On a serving robot's back, one panel carries everything that staff operate, and ten are needed a year. It lies in a recess 149 × 213 mm with 8.5 mm corner radii, whose floor is open over 130 × 170 mm in the middle; four M4 screws on a 128 × 190 mm rectangle about the same centre hold it. It must take an emergency stop with a 40 mm head that is struck by hand, a main switch and a charging socket with 30 and 29 mm bezels, all three for 22 mm mounting holes, a 12 mm fuse holder, a stick-on keypad 51 × 64 mm with a 20 × 4 mm tail 24 mm below its centre, and a speaker 50 mm square with M3 holes 42 mm apart.

All these units clamp on thin, flat sheet, so I choose 2 mm aluminium, laser-cut and deburred. At 146 × 210 mm it has 1.5 mm of play all round in the recess and rests on the floor's rim, 8 mm at the sides and 20 mm at top and bottom, which backs it when the stop is struck.

The stop sits alone at the top, 64 mm above the centre, so a hand finds it without touching anything else. Its head clears the keypad by 12 mm. Keypad and speaker lie side by side across the middle. Switch and socket are at the bottom, 44 mm apart, which leaves room for their nuts, and the fuse sits above and between them.

The 22.3 mm holes fit the standard barrels. A 22 × 6 mm slot passes the keypad's tail, and the keypad then covers it. Nineteen 4.5 mm holes let the sound out.

CAD program (FreeCAD, mm):

```python
"""Switch panel."""

import math
import FreeCAD as App
import Part
from FreeCAD import Vector

CLEAR = {2.5: 2.9, 3: 3.4, 4: 4.5, 5: 5.5, 6: 6.6, 8: 9}  # ISO 273 clearance holes
SWITCH_PANEL, SWITCH_PANEL_T, PANEL_SCREWS = (146, 210), 2, (128, 190)
STOP_AT, KEYPAD_AT, SPEAKER_AT, SWITCH_AT, SOCKET_AT = (0, 64), (-31, 0), (31, 0), (22, -62), (-22, -62)  # from the panel's centre, as staff see it from behind the robot: x to the right, y up
MOUNTING_HOLE, KEYPAD_SLOT, SPEAKER_HOLES = 22.3, (22, 6, -24), 42  # IEC 60947-5-1 holes of 22
CHARGE_FUSE_AT = (0, -41)
CHARGE_FUSE_D = 12


def grid(width, depth):
    return [(i * width / 2, j * depth / 2) for i in (1, -1) for j in (1, -1)]


def circle_of(diameter, count=4, start=45):
    return [(diameter / 2 * math.cos(a), diameter / 2 * math.sin(a)) for a in (math.radians(start + k * 360 / count) for k in range(count))]


def moved(points, at):
    return [(at[0] + x, at[1] + y) for x, y in points]


def plate(outline, thickness, holes=()):
    """A flat piece from its outline, with holes given as (diameter, places)."""
    part = outline.extrude(Vector(0, 0, thickness))
    cutters = [Part.makeCylinder(diameter / 2, thickness, Vector(x, y, 0)) for diameter, places in holes for x, y in places]
    return part.cut(cutters) if cutters else part


def rounded(size, radius):
    x, y = size[0] / 2 - radius, size[1] / 2 - radius
    corners = [Part.makeCircle(radius, Vector(cx, cy, 0), Vector(0, 0, 1), start, start + 90)
               for cx, cy, start in ((x, y, 0), (-x, y, 90), (-x, -y, 180), (x, -y, 270))]
    edges = []
    for i, corner in enumerate(corners):
        edges += [Part.makeLine(corners[i - 1].Vertexes[-1].Point, corner.Vertexes[0].Point), corner]
    return Part.Face(Part.Wire(edges))


SPEAKER_SCREWS = moved(grid(SPEAKER_HOLES, SPEAKER_HOLES), SPEAKER_AT)

grille = moved([(0, 0), *circle_of(16, 6, 0), *circle_of(32, 12, 0)], SPEAKER_AT)
panel = plate(rounded(SWITCH_PANEL, 8), SWITCH_PANEL_T, [(CLEAR[4], grid(*PANEL_SCREWS)), (MOUNTING_HOLE, [STOP_AT, SWITCH_AT, SOCKET_AT]), (4.5, grille), (CLEAR[3], SPEAKER_SCREWS),
                                                         (CHARGE_FUSE_D + 0.3, [CHARGE_FUSE_AT])])
slot = plate(rounded(KEYPAD_SLOT[:2], 1), SWITCH_PANEL_T)
slot.translate(Vector(KEYPAD_AT[0], KEYPAD_AT[1] + KEYPAD_SLOT[2], 0))

result = panel.cut(slot)
Part.show(result)
```
